The nose of a small classroom robot slides along on two loose balls. This part holds one ball and fixes it to the robot's base plate.

- Ball: acetal, 10 mm, free to roll any way, dry. It touches the floor.
- Plate: brittle acrylic, 3 mm thick, its underside 9 mm above the floor, with a laser-cut hole of 12.3 mm. Only 1.85 mm of plate remains between the hole and the nearest edge.
- Load: 5 N upward from the ball.
- The floor has steps of 1 mm, which the part must clear.
- When the robot is lifted, the ball stays in.
- A twelve-year-old fits ball and part by thumb, and can take the part out again.
- Indoors, up to 40 °C, with dust.

6,000 are needed a year.

The part must stretch over a ball and yet not burst a 1.85 mm rim of acrylic. Polypropylene stretches well and runs dry against acetal; at 6,000 a year I mould it.

The ball's centre is 4 mm below the plate, so a skirt reaches 5.7 mm down and ends 3.3 mm above the floor. Its lip is 9.82 mm wide, so it stretches by 0.18 / 9.82 = 1.8% as the ball snaps in. The skirt tapers to about 0.7 mm there to keep that within a thumb's force. The pocket has 0.22 mm of play, and the ball bears on a cone.

The 12.1 mm stem slides in the hole without loading it. Six small crush ribs at its foot, 12.5 mm over their crests, do the gripping. I expect about 20 N to press it home, still to be tested. The 13.6 mm flange takes the ball's load on the plate's underside. The stem stands 5 mm above the plate, where a thumb can push it out.

CAD program (FreeCAD, mm):

```python
"""Caster cup. It is drawn upright, with z = 0 on the plate's underside, 9 mm above the floor."""

import math
import FreeCAD as App
import Part
from FreeCAD import Vector

DRAFT = 1


def lean(height, degrees=DRAFT):
    """How far a drafted wall leans over its height."""
    return height * math.tan(math.radians(degrees))


WHEEL_D = 34
MOTOR_H = 10
PLATE_T = 3
AXLE_Z = WHEEL_D / 2
DECK_Z = AXLE_Z - MOTOR_H / 2  # top of the plate
BELLY_Z = DECK_Z - PLATE_T
BALL_D = 10
CUP_HOLE, STEM_D, STEM_H, STEM_WALL = 12.3, 12.1, 8, 0.9  # the stem slides in its hole, so that it doesn't load the acrylic
CUP_RIBS, CUP_CRUSH = 6, 0.1  # crush ribs at the stem's foot grip the hole: 20 N to push home
CUP_RIB = dict(width=0.6, height=0.3, length=1, ramp=1.5)
FLANGE_D, FLANGE_H, SKIRT_D, SKIRT_H = 13.6, 1, 11.3, 5.7  # the skirt tapers to a thin lip: a thumb snaps the ball in with 30 N
BALL_PLAY, LIP_D, SEAT_ANGLE, SEAT_HOLE = 0.22, 9.82, 35, 4.6


def polygon_face(points):
    """A flat face with these corners."""
    return Part.Face(Part.makePolygon(points + points[:1]))


def crush_rib(crest, way, width, height, length, ramp):
    """A V along z that runs out in a ramp. Its crest lies at x = crest, and its root further along x (way = 1) or back (-1)."""
    root = crest + way * height
    vee = polygon_face([Vector(crest, 0, 0), Vector(root, -width / 2, 0), Vector(root, width / 2, 0)])
    side = polygon_face([Vector(crest, -width, 0), Vector(root, -width, 0),
                         Vector(root, -width, length + ramp), Vector(crest, -width, length)])
    return vee.extrude(Vector(0, 0, length + ramp)).common(side.extrude(Vector(0, 2 * width, 0)))


def cup_pocket():
    """Corners of the ball's pocket, from the lip's mouth up to the hole in the seat."""
    centre, wall = BALL_D / 2 - BELLY_Z, (BALL_D + BALL_PLAY) / 2
    apex = centre + BALL_D / 2 / math.cos(math.radians(SEAT_ANGLE))
    return [(LIP_D / 2 + 0.15, -SKIRT_H), (LIP_D / 2, 0.15 - SKIRT_H), (wall, centre - 0.5), (wall - 0.03, apex - lean(wall - 0.03, SEAT_ANGLE)),
            (SEAT_HOLE / 2, apex - lean(SEAT_HOLE / 2, SEAT_ANGLE))]


stem, rib = STEM_D / 2, crush_rib(CUP_HOLE / 2 + CUP_CRUSH, -1, **CUP_RIB)
top = stem - lean(STEM_H, DRAFT / 2)
profile = [(SKIRT_D / 2, -SKIRT_H), (FLANGE_D / 2 + lean(FLANGE_H), -FLANGE_H), (FLANGE_D / 2, 0), (stem, 0),
           (top, STEM_H - 0.5), (top - 0.3, STEM_H), (top - STEM_WALL, STEM_H), (top - STEM_WALL - lean(STEM_H, DRAFT / 2), 0.5),
           (SEAT_HOLE / 2, 1.5), *reversed(cup_pocket())]
cup = polygon_face([Vector(x, 0, z) for x, z in profile]).revolve(Vector(0, 0, 0), Vector(0, 0, 1), 360)
ribs = [rib.rotated(Vector(0, 0, 0), Vector(0, 0, 1), i * 360 / CUP_RIBS) for i in range(CUP_RIBS)]
cup = cup.multiFuse(ribs).removeSplitter()

result = cup
Part.show(result)
```
